Behind the drive box of a plastering machine, two M10 posts hold up the rollers on which the mortar tray rests, and this part ties the posts to the box's 2.5 mm rear wall. Measured from the machine's middle and from the wall's outer face, the posts stand at x ±165, 15 mm out, and the wall has M8 bolts at x −330, −100, 130 and 330, 424 mm above the ground; each roller takes 200 N, 110 mm above the part's top, leaning 36 degrees from vertical toward the box. A swinging trowel tube passes just behind, so at 439 mm above the ground nothing may reach more than about 33 mm from the wall; gas springs limit the length to x ±395, and mortar drips on all of it. We need 300 a year.

The posts need a level shelf and the wall needs an upright face, which is what an angle gives. A 30 × 30 × 4 angle in S235 puts the posts in the middle of its shelf, 15 mm from the wall, and the bolts in the middle of its other leg.

A deeper shelf would be stiffer, but the trowel's tube swings past 2.8 mm from this one's edge.

Each roller pushes its post toward the box with 118 N, 110 mm up, and down with 162 N, 15 mm out. At the wall the net moment is 13.0 − 2.4 = 10.6 N m, but beside the post the shelf takes all 13.0 N m. If 60 mm of its length shares that, the 4 mm leg sees about 81 MPa. Four bolts spread the load along the thin wall.

It is 780 mm long, 5 mm short of the limit at each end. It is sawn from stock, drilled with six holes, spot-faced under two of them and zinc plated against the drips.

Rolled stock has a 5 mm radius at the root of the angle. The M10 nut under the shelf reaches 9.2 mm from the post's middle, and the upright leg is only 11 mm away, so the radius starts at 6 mm. On a plain shelf the nut would overlap it by 3.2 mm and not seat flat. Before plating, both post holes are therefore spot-faced from below, 20 mm wide and flush with the shelf's underside, which stays 1 mm clear of the upright leg. The 13 mm heads of the M8 cap screws overlap the radius by only 0.5 mm, where it rises 0.03 mm, and need no spot-face.

CAD program (CadQuery, mm):

```python
"""Rear beam. An angle: the leg along y is bolted to the box, and the other carries the tray's posts.

It is drawn lying on its bolted leg: on the machine, y points down and z away from the wall.
The origin is the angle's heel, at the machine's middle, on the wall's outer face and 439 above the ground.
"""

import cadquery as cq

SIDES = (-1, 1)  # left, right
CLEAR = {3: 3.4, 4: 4.5, 5: 5.5, 6: 6.6, 8: 9, 10: 11, 12: 13, 14: 15.5, 16: 17}  # clearance holes, ISO 273
TRAY_POST_X = 165
REAR_BEAM = (30, 30, 4)
REAR_BEAM_ROOT = 5  # inside radius of the rolled angle
SPOT_FACE_D = 20  # for an M10 nut, 18.5 across its corners
REAR_BEAM_END = 390
REAR_BEAM_BOLTS = (-330, -100, 130, 330)


w, h, t = REAR_BEAM
posts = [(s * TRAY_POST_X, h / 2) for s in SIDES]

beam = (
    cq.Workplane("YZ")
    .moveTo(0, 0)
    .lineTo(w, 0)
    .lineTo(w, t)
    .lineTo(t + REAR_BEAM_ROOT, t)
    .radiusArc((t, t + REAR_BEAM_ROOT), REAR_BEAM_ROOT)
    .lineTo(t, h)
    .lineTo(0, h)
    .close()
    .extrude(REAR_BEAM_END, both=True)
    .copyWorkplane(cq.Workplane("XY", origin=(0, 0, t)))
    .pushPoints([(x, w / 2) for x in REAR_BEAM_BOLTS])
    .circle(CLEAR[8] / 2)
    .cutBlind(-t)
    .copyWorkplane(cq.Workplane("XZ"))
    .pushPoints(posts)
    .circle(10.5 / 2)
    .cutBlind(-t)
    .copyWorkplane(cq.Workplane("XZ", origin=(0, t, 0)))
    .pushPoints(posts)
    .circle(SPOT_FACE_D / 2)
    .cutBlind(-REAR_BEAM_ROOT)  # spot-faces, flush with the shelf, clear the root's radius for the lower nuts
)

result = beam
```
